A drone's diagonal arm folds by 152° about a pin beside its axis. This is the motor-side half of that joint; 1,200 a year.

z runs along the arm from the pin to the motor, y from the arm's axis toward the pin.
- Pin: 5 mm, at y = 18, in a fork with a 12.2 mm slot.
- The other half's end face lies at z = 14. Folded, it stops this half with a flat at 14° to its arm.
- Arm tube: carbon, 40 mm outside, 36 inside.
- A lock collar pulls this half inward on a shoulder at z = 23. Its bore is 48.1 mm before the shoulder and 44.7 after. Its O-ring, 44 mm inside, sits at z = 28 and should drag only while the collar is screwed on; then the collar slides free, 45 mm outward in all.
- Motor leads and a plug need a 24 mm passage.
- Thrust: 212 N at z = 632, across the arm and roughly parallel to the pin.

The collar carries the bending, so this half must be strong in a thin ring round the tube. I turn it from 7075. The tube is glued into a 40.1 mm socket, 56 mm deep, with two M3 set screws to pin it. The sleeve's wall there is 1.85 mm. Through the set-screw holes, 212 N × 574 mm gives about 55 MPa even if the tube took no share.

The body is 48 mm across up to the collar's shoulder, then 44.5 mm where the O-ring drags. Further out it drops to 43.8 mm, so ring and collar slide free.

The meeting face is at z = 14. Only a link 12 mm wide reaches back from it to the pin, so the half swings clear and leaves the 24 mm lead bore open. A 14° bevel beside the pin meets the other half's flat and stops the fold at 152°. The bore's mouth is broken for the leads.

CAD program (FreeCAD, mm):

```python
"""Outer hinge."""

import FreeCAD as App
import Part
from FreeCAD import Vector

TUBE_SEAT = 40.1
FOLD = 152
PIN_Y = 18
PIN_HOLE = 5.05
KNUCKLE_R = 5
TONGUE_W = 12
POCKET_Y = 7
POCKET_R = 3
HINGE_R, LEAD_R, LEAD_BREAK = 24, 12, 0.8  # the bore passes an XT90 plug, and its mouths are broken for the leads
BEVEL = (180 - FOLD) / 2  # the faces that meet when the arm is folded
LINK_FACE, LINK_ROOM, LINK_FLOOR, LINK_SLEEVE = 14, 16, 30, 86  # a diagonal arm's halves meet so far beyond the pin, and the outer one swings clear on a link
OUTER_DOG = 58
OUTER_DOG_D = 3
LINK_OUT = [(HINGE_R, -KNUCKLE_R), (HINGE_R, 23), (22.25, 23), (22.25, 31), (21.9, 35), (21.9, LINK_SLEEVE - 2), (21.3, LINK_SLEEVE)]  # the O-ring drags only while the thread is in
LINK_BORE = [(LEAD_R, -KNUCKLE_R), (LEAD_R, LINK_FLOOR - 1), (LEAD_R + 1, LINK_FLOOR), (TUBE_SEAT / 2, LINK_FLOOR), (TUBE_SEAT / 2, LINK_SLEEVE - 0.5), (20.55, LINK_SLEEVE)]


def turned(outside, bore):
    """The half section of a round piece, from its outside and its bore."""
    points = [Vector(r, 0, z) for r, z in outside + bore[::-1]]
    return Part.Face(Part.makePolygon(points + points[:1]))


def drill(shape, point, way, d, depth):
    """Cuts a hole from point along way."""
    return shape.cut(Part.makeCylinder(d / 2, depth, Vector(*point), Vector(*way)))


def hinge_half(outside, bore, dog, dog_d):
    """A turned half, with its knuckle and its folding bevel."""
    half = turned(outside, bore).revolve(Vector(0, 0, 0), Vector(0, 0, 1), 360)

    below = Part.makeBox(60, 60, 2 * KNUCKLE_R, Vector(-30, -30, -2 * KNUCKLE_R))
    knuckle = Part.makeCylinder(KNUCKLE_R, 60, Vector(-30, PIN_Y, 0), Vector(1, 0, 0))
    half = half.cut(below.cut(knuckle))

    bevel = Part.makeBox(60, 20, 40, Vector(-30, 0, KNUCKLE_R))
    bevel.Placement = App.Placement(Vector(0, PIN_Y, 0), App.Rotation(Vector(1, 0, 0), -BEVEL)) * bevel.Placement
    half = half.cut(bevel)

    half = half.cut(Part.makeCone(LEAD_R + LEAD_BREAK, LEAD_R - LEAD_BREAK, 2 * LEAD_BREAK, Vector(0, 0, LINK_FACE)))
    return drill(half, (-30, 0, dog), (1, 0, 0), dog_d, 60)


tongue = hinge_half(LINK_OUT, LINK_BORE, OUTER_DOG, OUTER_DOG_D)
tongue = tongue.cut(Part.makeBox(60, 40, 20, Vector(-30, PIN_Y - KNUCKLE_R - 40, LINK_FACE - 20)))  # only the link reaches back to the pin

for side in (1, -1):
    pocket = Part.makeBox(30, 30, 30, Vector(side * (TONGUE_W / 2 + 15) - 15, POCKET_Y, LINK_ROOM - 30))
    pocket = pocket.makeFillet(POCKET_R, [e for e in pocket.Edges if e.BoundBox.ZLength > 29])
    tongue = tongue.cut(pocket)

tongue = drill(tongue, (-30, PIN_Y, 0), (1, 0, 0), PIN_HOLE, 60)

result = tongue
Part.show(result)
```
